Users of a 12-channel pipette set the widest tip spacing with a sprung button in a window: press, slide, let go. Depths are from the window frame's outer face.

- Frame: a 7.4 mm slot between rails 1.6 mm thick. Under each rail are teeth 1.1 mm apart, 0.5 mm high and 1 mm long, 0.6 mm wide at the root and 0.45 mm at the crest. The space there is 9.4 mm wide.
- Scale: beside the slot, with tooth centres 0.55 mm either side of each mark. The button must show its setting.
- Below: a sliding shoe, its top 4 mm down, with a collar 5.2 mm across and 2.5 mm high. The spring inside gives 3.5 N at 5.1 mm length and 5.4 N at 4.2 mm.
- Load: an indicator, flush with the frame and 3.6 mm long, pushes heelward with 30 N. Its centre marks the spacing.
- Cleaning: 70% ethanol.
- Quantity: 2,000 a year.

The teeth have to carry the 30 N, so the button has a wing under each rail with six full notches. Twelve flanks of 0.5 by 0.9 mm share the load at 5.6 MPa. The frame's flanks lean 9°, which turns 30 N into 4.8 N of push out of mesh. The spring's 3.5 N and a little friction, 0.05 or more, hold against that.

The wings sit 0.9 mm above the shoe. Pressing the button home clears the 0.5 mm teeth with 0.4 mm to spare.

The body is 7.2 by 8.2 mm and stands 2.2 mm proud for the thumb. A 5.4 mm bore takes the shoe's collar and the spring, and leaves 0.9 mm of wall at the sides.

A pointer reaches over the indicator to within 0.1 mm of its centre, so the setting can be read when the indicator is elsewhere. It lies 1 mm above the frame and still clears the indicator when pressed.

Acetal slides well and stands ethanol. Moulding forms the fine notches directly.

The model, in FreeCAD:

```python
"""Wide stop. A stop button, with its pointer toward the indicator and teeth on both wings.

Drawn as let go, about the button's middle: x runs toward the scale, y toward the indicator and z outward.
z = 0 lies 1.1 mm (FRAME_H) below the window frame's outer face.
"""

import math

import FreeCAD as App
import Part
from FreeCAD import Vector

CHANNELS = 12
PITCH = 4.5
PITCH_MAX = 9
STROKE = (CHANNELS - 1) * (PITCH_MAX - PITCH)
FRAME_H = 1.1
SLOT_HALF = 3.7
WELL_HALF = 5.1
WELL_STEP = 0.4
MARK_Y = 72.7
TOOTH_PITCH = 1.1
TOOTH_H = 0.5
TOOTH_W = -0.5
INDICATOR_L, BUTTON_L, BUTTON_TOP, BUTTON_PRESS, WIDE_STOP_TEETH = 3.6, 8.2, 3.3, 0.9, 11
WING_HALF, WING_W = WELL_HALF - WELL_STEP - 0.1, TOOTH_W - TOOTH_H - 1
STOP_OFFSET = (INDICATOR_L + BUTTON_L) / 2
WIDE_STOP_SET = WIDE_STOP_TEETH * TOOTH_PITCH  # short of the 9 mark
STOP_Y = MARK_Y - STROKE + WIDE_STOP_SET - STOP_OFFSET


def prism(points, direction):
    """A polygon extruded along the direction."""
    return Part.Face(Part.makePolygon(points + points[:1])).extrude(direction)


def teeth(side, y0, count, z0, play=0.0):
    """A rack under one rail, with flanks steep enough to lock both ways."""
    root, crest = TOOTH_PITCH / 4 + 0.03 + play, TOOTH_PITCH / 4 - 0.05 + play
    tooth = [(-root, TOOTH_W), (-crest, TOOTH_W - TOOTH_H), (crest, TOOTH_W - TOOTH_H), (root, TOOTH_W)]
    rack = [(y0 + (k + 0.5) * TOOTH_PITCH + y, w) for k in range(count) for y, w in tooth]
    outline = [(rack[0][0], z0), *rack, (rack[-1][0], z0)]
    points = [Vector(side * SLOT_HALF, y, z) for y, z in outline]
    return prism(points, Vector(side * (WELL_HALF + 0.1 - SLOT_HALF), 0, 0))


wide, reach = SLOT_HALF - 0.1, STOP_OFFSET - 0.1
draft = math.tan(math.radians(0.5))

# The button narrows toward its top; the wedge narrows along y, so it is turned upright
half, inset = BUTTON_L / 2, (BUTTON_TOP - WING_W) * draft
stop = Part.makeWedge(
    -wide, WING_W, -half, -half + inset, -wide + inset,
    wide, BUTTON_TOP, half, half - inset, wide - inset,
)
stop.rotate(Vector(0, 0, 0), Vector(1, 0, 0), 90)
stop = stop.makeFillet(1.6, [e for e in stop.Edges if e.BoundBox.ZLength > 1])
top = max(stop.Faces, key=lambda f: f.CenterOfMass.z)
stop = stop.makeFillet(0.5, top.Edges)

pointer_z = FRAME_H + BUTTON_PRESS + 0.1
pointer = prism(
    [Vector(x, y, pointer_z) for x, y in [(wide - 0.1, 2), (wide - 0.1, reach), (wide - 0.8, reach), (0.8, 3.5)]],
    Vector(0, 0, BUTTON_TOP - 0.3 - pointer_z),
)
wings = Part.makeBox(2 * WING_HALF, 3 - (0.1 - half), TOOTH_W - WING_W, Vector(-WING_HALF, 0.1 - half, WING_W))
stop = stop.fuse([pointer, wings]).removeSplitter()

first = (MARK_Y - STOP_Y) % TOOTH_PITCH - 5 * TOOTH_PITCH
for side in (-1, 1):
    stop = stop.cut(teeth(side, first, 9, FRAME_H, 0.05).translated(Vector(-side * 0.1, 0, 0)))

depth = BUTTON_TOP - 1.1 - WING_W
stop = stop.cut(Part.makeCone(5.4 / 2, 5.4 / 2 - depth * draft, depth, Vector(0, 0, WING_W)))

result = stop.removeSplitter()
Part.show(result)
```
